A sheet steel switch box, open at both ends, needs its rear end closed. Cables enter here.

Datum: y up from the box's middle, z from the wall with the controls toward the cover.
- The box is 210 mm high and 130 mm deep outside, of 2 mm sheet. Its roof and bottom each have an 18 mm lip, turned in at the cover's side.
- The cover's gasket, 12 mm wide, must find a flat seat along this end too, level with those lips.
- Three panel sockets and one cable gland, all M16, sit at (−80, 107), (−80, 70), (−46, 107) and (80, 70). Their locknuts are 22 mm across flats.
- The joint must be tight against coolant splashes.
- Cables are held outside, so the holes see only the tightening of nuts.
- 200 a year.

The end is a plate that stands inside the box's folds and is welded round, with one lip for the gasket. It is DC01, 2 mm like the box, which welds evenly and folds tightly.

The plate is 206 mm high, so it fits between roof and bottom without a gap to fill. Its corners are rounded by 2 mm to sit in the box's bends. The lip is 12 mm wide, as the gasket is, and its face is level with the other lips. It is 173.4 mm long and so ends 0.3 mm short of each neighbouring lip. That lets the plate go in, and the weld closes the gap. Short reliefs beside the fold keep the corners from tearing. Each leaves an opening 2 mm wide and 4 mm high under the neighbouring lip, which must be filled with weld too, or coolant gets into the box.

The four holes are 16.5 mm, half a millimetre over the M16 threads. The closest two are 34 mm apart, which leaves over 8 mm between the corners of their locknuts.

The part in FreeCAD (millimetres):

```python
"""Switch box rear end."""

import math
import FreeCAD as App
import Part
from FreeCAD import Vector

BOX_H = 210
BOX_D = 130
BOX_T = 2
BOX_LIP = 18
GASKET_W = 12
GLAND_PLAY = 0.5
PUMP_GLAND_AT, SENSOR_SOCKETS_AT, SOCKET_AT = (-80, 70), [(-80, 107), (-46, 107)], (80, 70)  # in the rear end; the sockets are for the lid's switch, the belt monitor and the machine tool's signals
GLAND_D = 16


def folded(r, x_end, z_start, z_end, y):
    """One face of the bent strip, as edges: up from z_start, round a bend of radius r, out to x_end at z_end."""
    x = BOX_D - z_end
    centre = Vector(x + r, y, z_end - r)
    a, b = Vector(x, y, z_end - r), Vector(x + r, y, z_end)
    middle = centre + Vector(-r, 0, r) * math.sqrt(0.5)
    return [
        Part.LineSegment(Vector(x, y, z_start), a).toShape(),
        Part.Arc(a, middle, b).toShape(),
        Part.LineSegment(b, Vector(x_end, y, z_end)).toShape(),
    ]


lip_w = GASKET_W
holes = [(GLAND_D + GLAND_PLAY, [SENSOR_SOCKETS_AT[0], PUMP_GLAND_AT, SENSOR_SOCKETS_AT[1], SOCKET_AT])]

top, lip, front, relief = BOX_H / 2 - BOX_T, BOX_H / 2 - BOX_LIP - 0.3, BOX_D - BOX_T, BOX_D - 3 * BOX_T

end = Part.makeBox(BOX_T, 2 * top, front - BOX_T, Vector(0, -top, BOX_T))
end = end.makeFillet(BOX_T, [e for e in end.Edges if e.BoundBox.XLength > BOX_T / 2])
cuts = [Part.makeBox(3 * BOX_T, 2 * (lip + BOX_T), 3 * BOX_T, Vector(-BOX_T, -lip - BOX_T, relief))]
for d, places in holes:
    for y, z in places:
        cuts.append(Part.makeCylinder(d / 2, 3 * BOX_T, Vector(-BOX_T, y, z), Vector(1, 0, 0)))
end = end.cut(cuts)

edges = folded(2 * BOX_T, lip_w, relief, BOX_D, -lip)
edges.append(Part.LineSegment(Vector(lip_w, -lip, BOX_D), Vector(lip_w, -lip, front)).toShape())
edges += reversed(folded(BOX_T, lip_w, relief, front, -lip))
edges.append(Part.LineSegment(Vector(BOX_T, -lip, relief), Vector(0, -lip, relief)).toShape())
section = Part.Face(Part.Wire(edges))
end = end.fuse(section.extrude(Vector(0, 2 * lip, 0))).removeSplitter()

result = end
Part.show(result)
```
